The rotor shaft of a 3000 r/min servo motor carries these parts, by distance from the mounting face, positive into the motor:
a coupling of 16 mm bore with a 5 × 5 × 25 mm key, from the tip at -45 to -6; a 24 mm lip seal from -4 to 3; a 25 mm bearing from 7 to 22, held in front by a 1.2 mm circlip; a 32 mm bore rotor core with end plates from 52 to 158, shrunk and pressed on; a 20 mm bearing from 197 to 211; and an encoder of 8 mm bore, whose floor rests on the tail at 241 and takes an M4 screw.
The bearings' inner rings are 33.6 and 28.6 mm across. The coupling applies 490 N at -32.5, 100 N endways and 16.2 N m at peak. Oil reaches the seal. 3,000 a year.

Everything slides on from one end or the other, so the diameters grow from both ends to a 37 mm collar at 46 to 52 mm, which stops the core. Shoulders of 31 and 26 mm back the bearings and touch only their inner rings.

The weakest section is the end of the 3 mm deep keyway. Counted as a 13 mm round bar, it has 28 MPa of bending and 38 MPa of shear, together 71 MPa before notch effects. C45 bar of this size yields at about 305 MPa, and its carbon lets the seal's track be induction-hardened. The step from 16 to 24 mm has an R1 fillet.

It is turned from bar; journals, core seat, coupling seat, encoder stub and the hardened seal track are then ground between centres, to 25.01 and 20.01 mm under the bearings and 32.04 mm under the core. The track is ground without feed along the shaft, since spiral marks would carry oil past the lip. No wheel can grind a sharp inside corner, so those at 22, 52, 197 and 223 mm have a radius of 0.3 mm, which the bearings' rounded corners and the end plate's 0.4 mm chamfer clear; the encoder stops 0.5 mm short of the corner at 223 mm. The encoder's stub is 7.98 mm. The keyway is open to the tip. An M5 thread there helps to draw a coupling on.

The model, in FreeCAD:

```python
"""Shaft."""

import math

import FreeCAD as App
import Part
from FreeCAD import Vector

FLANGE_T = 13
PILOT_H = 6
SEAL_BORE = 24
SEAL_W = 7
SEAL_AT = -4
SEAL_END = SEAL_AT + SEAL_W
FRONT_BEARING, FRONT_BEARING_AT = (25, 52, 15, 33.6, 7.94), 7  # 6205: bore, outside, width, inner ring, ball
RETAINER_AT = FRONT_BEARING_AT + FRONT_BEARING[2]
HOUSING_L = 200
SHIELD_AT = FLANGE_T + HOUSING_L
REAR_BEARING, WAVE_GAP = (20, 47, 14, 28.6, 7.94), 2  # 6204
REAR_BEARING_AT = SHIELD_AT - WAVE_GAP - REAR_BEARING[2]
STACK_AT, SHEETS, SHEET_T = 55, 200, 0.5
STACK_L = SHEETS * SHEET_T
CORE_BORE = 32
BALANCE_T = 3
SHAFT_D, SHAFT_TIP, SHOULDER_R = 16 - 0.005, -45, 1
GRINDING_R = 0.3  # left by the wheel where a ground seat meets its shoulder
KEY_W = 5
KEY_L = 25
KEYWAY_DEPTH = 3
KEYWAY_W = KEY_W - 0.03  # P9
TIP_THREAD, TAIL_THREAD = (5, 4.2, 12, 16), (4, 3.3, 10, 13)  # size, drill, depth of thread and of hole
TIP_CENTRE_D, TAIL_CENTRE_D = 6.6, 5
CLIP_GROOVE_D = 23.9
CLIP_GROOVE_W = 1.3
JOURNAL_FIT, CORE_FIT = 0.01, 0.04  # k5 under the bearings, r6 under the core
FRONT_NECK_D, COLLAR_D, COLLAR_L, REAR_NECK_D, TAIL_D = 31, 37, 6, 26, 14
STUB_D, STUB_AT, STUB_L = 7.98, 223, 18  # f6 in the encoder's hollow shaft of 8 H7
CORE_FROM, CORE_TO = STACK_AT - BALANCE_T, STACK_AT + STACK_L + BALANCE_T


def rise(height, angle):
    """Depth of a cone: its radius, here called height, times the tangent of the angle between its base and side."""
    return height * math.tan(math.radians(angle))


def section(points):
    """Half of a turned section, from (radius, z) points, to be revolved about z."""
    corners = [Vector(r, 0, z) for r, z in points]
    return Part.Face(Part.makePolygon(corners + corners[:1]))


def blended(points):
    """A turned section; a third number rounds that corner, which must be square."""
    corners = [Vector(point[0], 0, point[1]) for point in points]
    edges = []
    last = corners[-1]
    for i, corner in enumerate(corners):
        if len(points[i]) == 3:
            radius = points[i][2]
            back = (corners[i - 1] - corner).normalize()
            ahead = (corners[i + 1] - corner).normalize()
            start, end = corner + back * radius, corner + ahead * radius
            middle = corner + (back + ahead) * (radius * (1 - math.sqrt(0.5)))
            edges.append(Part.LineSegment(last, start).toShape())
            edges.append(Part.Arc(start, middle, end).toShape())
            last = end
        else:
            edges.append(Part.LineSegment(last, corner).toShape())
            last = corner
    return Part.Face(Part.Wire(edges))


def ring(bore, outside, start, end):
    return section([(bore / 2, start), (outside / 2, start), (outside / 2, end), (bore / 2, end)])


def tapped(size, drill, thread_depth, drill_depth):
    """A blind tapped hole below z = 0, with the drill's point."""
    profile = section([(0, 0), (size / 2, 0), (size / 2, -thread_depth), (drill / 2, -thread_depth), (drill / 2, -drill_depth),
                       (0, -drill_depth - rise(drill / 2, 20))])
    return profile.revolve(Vector(0, 0, 0), Vector(0, 0, 1), 360)


FRONT_JOURNAL, REAR_JOURNAL, CORE_SEAT = FRONT_BEARING[0] + JOURNAL_FIT, REAR_BEARING[0] + JOURNAL_FIT, CORE_BORE + CORE_FIT
REAR_JOURNAL_END, SHAFT_END = REAR_BEARING_AT + REAR_BEARING[2] + 1, STUB_AT + STUB_L
SHAFT_FRONT = [(SHAFT_D, SHAFT_TIP, 0.7), (SEAL_BORE, -PILOT_H, 1), (FRONT_JOURNAL, SEAL_END, 0.6), (FRONT_NECK_D, RETAINER_AT, 0.3),
               (COLLAR_D, CORE_FROM - COLLAR_L, 0.5)]  # diameter, station of its shoulder, chamfer: from the tip
SHAFT_REAR = [(STUB_D, SHAFT_END, 0.3), (TAIL_D, STUB_AT, 0.5), (REAR_JOURNAL, REAR_JOURNAL_END, 0.5), (REAR_NECK_D, REAR_BEARING_AT, 0.3),
              (CORE_SEAT, CORE_TO + 2, 1), (COLLAR_D, CORE_FROM, 0.3)]  # the same from the tail


def stepped(steps, way):
    """The (radius, z) outline of chamfered steps that grow along way."""
    points = []
    for d, z, edge in steps:
        last, foot = points[-1][0] if points else 0, d / 2 - edge
        points += [(last, z)] * bool(points) + [(foot, z)] if foot > last else [(last, z + way * (last - foot))]
        points += [(d / 2, z + way * edge)]
    return points


front, rear = stepped(SHAFT_FRONT, 1), stepped(SHAFT_REAR, -1)
front[2] += (SHOULDER_R,)
for outline, corner in ((front, 7), (rear, 14), (rear, 8), (rear, 2)):  # at 22, 52, 197 and 223 mm
    outline[corner] += (GRINDING_R,)
profile = blended([(0, SHAFT_TIP), *front, *rear[::-1], (0, SHAFT_END)])
shaft = profile.revolve(Vector(0, 0, 0), Vector(0, 0, 1), 360)

groove = ring(CLIP_GROOVE_D, COLLAR_D, FRONT_BEARING_AT - CLIP_GROOVE_W, FRONT_BEARING_AT)
shaft = shaft.cut(groove.revolve(Vector(0, 0, 0), Vector(0, 0, 1), 360))

tip_hole, tail_hole = tapped(*TIP_THREAD), tapped(*TAIL_THREAD)
tip_place = App.Placement(Vector(0, 0, SHAFT_TIP), App.Rotation(Vector(1, 0, 0), 180))
shaft = shaft.cut(tip_hole.transformed(tip_place.toMatrix()))
shaft = shaft.cut(tail_hole.translated(Vector(0, 0, SHAFT_END)))

# centre holes
tip_depth, tail_depth = rise(TIP_CENTRE_D / 2, 60), rise(TAIL_CENTRE_D / 2, 60)
shaft = shaft.cut(Part.makeCone(TIP_CENTRE_D / 2, 0, tip_depth, Vector(0, 0, SHAFT_TIP)))
shaft = shaft.cut(Part.makeCone(0, TAIL_CENTRE_D / 2, tail_depth, Vector(0, 0, SHAFT_END - tail_depth)))

# keyway, open at the tip and round at its inner end
floor = SHAFT_D / 2 - KEYWAY_DEPTH
half = KEYWAY_W / 2
keyway_end = SHAFT_TIP + KEY_L + 0.05
open_end = SHAFT_TIP - KEY_W
a = Vector(floor, -half, open_end)
b = Vector(floor, -half, keyway_end - half)
c = Vector(floor, half, keyway_end - half)
d = Vector(floor, half, open_end)
keyway = Part.Face(Part.Wire([
    Part.LineSegment(a, b).toShape(),
    Part.Arc(b, Vector(floor, 0, keyway_end), c).toShape(),
    Part.LineSegment(c, d).toShape(),
    Part.LineSegment(d, a).toShape(),
]))
shaft = shaft.cut(keyway.extrude(Vector(KEY_W, 0, 0)))

result = shaft
Part.show(result)
```
